This part carries a welding torch on the collision sensor at a robot's wrist. The wire tip must come back to its place after a torch change. The datum is the sensor's front face, on its axis; heights count toward the torch.

- Sensor: two M6 threads at heights ±11, and two 6 mm pin holes 12 to each side.
- Torch: a shank 24 mm in diameter and 36 long. The middle of its axis lies 38 in front of the face and 181 up, and points forward and 26° down toward the sensor's axis.
- The shank has a 6 mm pin hole on its underside, 9 behind that middle.
- A separate cap closes over the shank's upper half with four M5, 20 apart along it and 32 across. A gap of 1 mm stays between the two.
- Torch and cable push with up to 100 N.
- Spatter and heat; 400 a year.

The tip's place depends on one stiff piece between sensor and torch, so this is a single cranked bar, milled from 6061-T6 plate. Plate needs no mould at 400 a year, and the light alloy spares the wrist.

The bar is 22 thick and 41 wide. At the upper sensor screw, 100 N on the shank gives 100 × 170 / 2,775 mm³ = 6 MPa, so stiffness and room for the screws set the section.

At the top the bar grows into a block 44 wide and 36 long, the full length of the shank. It holds half of the 24 mm trough and the four M5 threads. The trough is cut with the piece tilted by the torch's angle.

Three pin holes are reamed to 5.98, so that 6 mm pins stay tight in the holder: two toward the sensor and one up into the shank. They set the position, and the screws only clamp. No hole crosses the bar from side to side: no screw, pin or lead of this arm would go through it, so it would only cost a drill and a counterbore on each of the 400 pieces.

CAD program (FreeCAD, mm):

```python
"""Torch holder.

The origin lies on the sensor's axis, 207 behind its front face; X points forward and Z up, toward the torch.
"""

import math
import FreeCAD as App
import Part
from FreeCAD import Vector


def pos(x=0, y=0, z=0):
    return App.Placement(Vector(x, y, z), App.Rotation())


def rot(axis, angle):
    return App.Placement(Vector(0, 0, 0), App.Rotation(axis, angle))


DOWN = rot(Vector(1, 0, 0), 180)
FORWARD = rot(Vector(0, 1, 0), 90)
BACKWARD = rot(Vector(0, 1, 0), -90)
LEAD_IN = 0.5
PITCH = {3: 0.5, 4: 0.7, 5: 0.8, 6: 1, 8: 1.25, 10: 1.5, 12: 1.75}
CLEARANCE = {3: 3.4, 4: 4.5, 5: 5.5, 6: 6.6, 8: 9, 10: 11, 12: 12.5}

HOLDER_X = 207
HOLDER_THICK = 22
HOLDER_WIDTH = 44
HOLDER_TAIL = 22
CLAMP_LENGTH = 36
CLAMP_BACK = 46
CLAMP_GAP = 1
HOLDER_STEP = 1.5  # the bar is narrower than the clamp by a step on each side
HOLDER_SCREWS = dict(d=6, length=30, grip=HOLDER_THICK, at=pos(HOLDER_X + HOLDER_THICK, 0, 0) * FORWARD, points=[(-11, 0), (11, 0)])
HOLDER_DOWELS = [dict(d=6, length=12, at=pos(HOLDER_X, y, 0) * FORWARD) for y in (-12, 12)]  # a round dowel places the holder on the sensor, and a diamond pin clocks it
HOLDER_PIN_SEAT = HOLDER_DOWELS[0]["d"] - 0.02  # P7, so that the pins stay in the holder
TORCH_ANGLE = 26
TORCH_SHANK = 24
TORCH = pos(245, 0, 181) * rot(Vector(0, 1, 0), 90 + TORCH_ANGLE)  # the clamp's middle; Z toward the tip, X toward the sensor
CAP_SCREWS = dict(d=5, length=25, grip=15, at=pos(-14.5, 0, 0) * BACKWARD, points=[(x, y) for x in (-10, 10) for y in (-16, 16)])
TORCH_DOWEL = dict(d=6, length=12, at=pos(TORCH_SHANK / 2, 0, -9) * BACKWARD)  # keys the torch's shank, so that a new torch finds the tool point
HOLDER_PINS = [(TORCH_DOWEL, TORCH * TORCH_DOWEL["at"])] + [(dowel, dowel["at"] * DOWN) for dowel in HOLDER_DOWELS]


def bore(d, z0, z1, at, points=((0, 0),)):
    return [Part.makeCylinder(d / 2, z1 - z0, Vector(x, y, z0)).transformed(at.toMatrix()) for x, y in points]


def drilled(d, depth, at):
    """A hole from the plane of at along its -Z, down to the drill's point."""
    point = 0.3 * d
    hole = Part.makeCylinder(d / 2, depth - point, Vector(0, 0, point - depth))
    tip = Part.makeCone(0, d / 2, point, Vector(0, 0, -depth))
    return hole.fuse(tip).transformed(at.toMatrix())


def block(x0, x1, y0, y1, z0, z1, at):
    box = Part.makeBox(x1 - x0, abs(y1 - y0), z1 - z0, Vector(x0, min(y0, y1), z0))
    return box.transformed(at.toMatrix())


def thread_depth(bolts):
    return math.ceil(bolts["length"] - bolts["grip"] + 1.5 * PITCH[bolts["d"]])


def tapped(bolts, at):
    """The threads that screws go into: blind, with the tap drill two pitches deeper."""
    d, points = bolts["d"], bolts["points"]
    mouth, depth = at * bolts["at"] * pos(z=-bolts["grip"]), thread_depth(bolts)
    return bore(d, -depth, LEAD_IN, mouth, points) + bore(d - PITCH[d], -depth - 2 * PITCH[d], -depth, mouth, points)


def cleared(bolts):
    """Clearance holes."""
    return bore(CLEARANCE[bolts["d"]], -bolts["grip"] - LEAD_IN, LEAD_IN, bolts["at"], bolts["points"])


def pin_hole(d, depth, at):
    """A reamed blind hole from the plane of at, with the drill's point beyond its depth."""
    return drilled(d, LEAD_IN + depth + 0.3 * d, at * pos(z=LEAD_IN))


def holder_bar():
    """The cranked bar from the sensor to the clamp's split."""
    clamp = [TORCH.multVec(Vector(x, 0, z)) for x, z in ((CLAMP_GAP / 2, CLAMP_LENGTH / 2), (CLAMP_GAP / 2, -CLAMP_LENGTH / 2), (CLAMP_BACK, -CLAMP_LENGTH / 2))]
    front = HOLDER_X + HOLDER_THICK
    crank = clamp[0].z - (clamp[0].x - front) / math.tan(math.radians(TORCH_ANGLE))
    corners = [(HOLDER_X, -HOLDER_TAIL), (front, -HOLDER_TAIL), (front, crank), *[(p.x, p.z) for p in clamp], (HOLDER_X, clamp[2].z - 16)]
    outline = Part.makePolygon([Vector(x, -HOLDER_WIDTH / 2, z) for x, z in corners + corners[:1]])
    bar = Part.Face(outline).extrude(Vector(0, HOLDER_WIDTH, 0))
    bend = [e for e in bar.Edges if e.CenterOfMass.distanceToPoint(Vector(front, 0, crank)) < 0.001]
    return bar.makeFillet(12, bend)


holder = holder_bar()
cuts = []
for side in (-1, 1):
    cuts.append(block(CLAMP_BACK, 220, side * (HOLDER_WIDTH / 2 - HOLDER_STEP), side * HOLDER_WIDTH, -30, 100, TORCH))
# half a turn keeps the cylinder's seam out of the clamp's half of the bore
cuts += bore(TORCH_SHANK, -CLAMP_LENGTH, CLAMP_LENGTH, TORCH * rot(Vector(0, 0, 1), 180))
cuts += cleared(HOLDER_SCREWS)
cuts += tapped(CAP_SCREWS, TORCH)
for dowel, at in HOLDER_PINS:
    cuts.append(pin_hole(HOLDER_PIN_SEAT, dowel["length"] / 2 + 1, at))
for tool in cuts:
    holder = holder.cut(tool)

result = holder
Part.show(result)
```
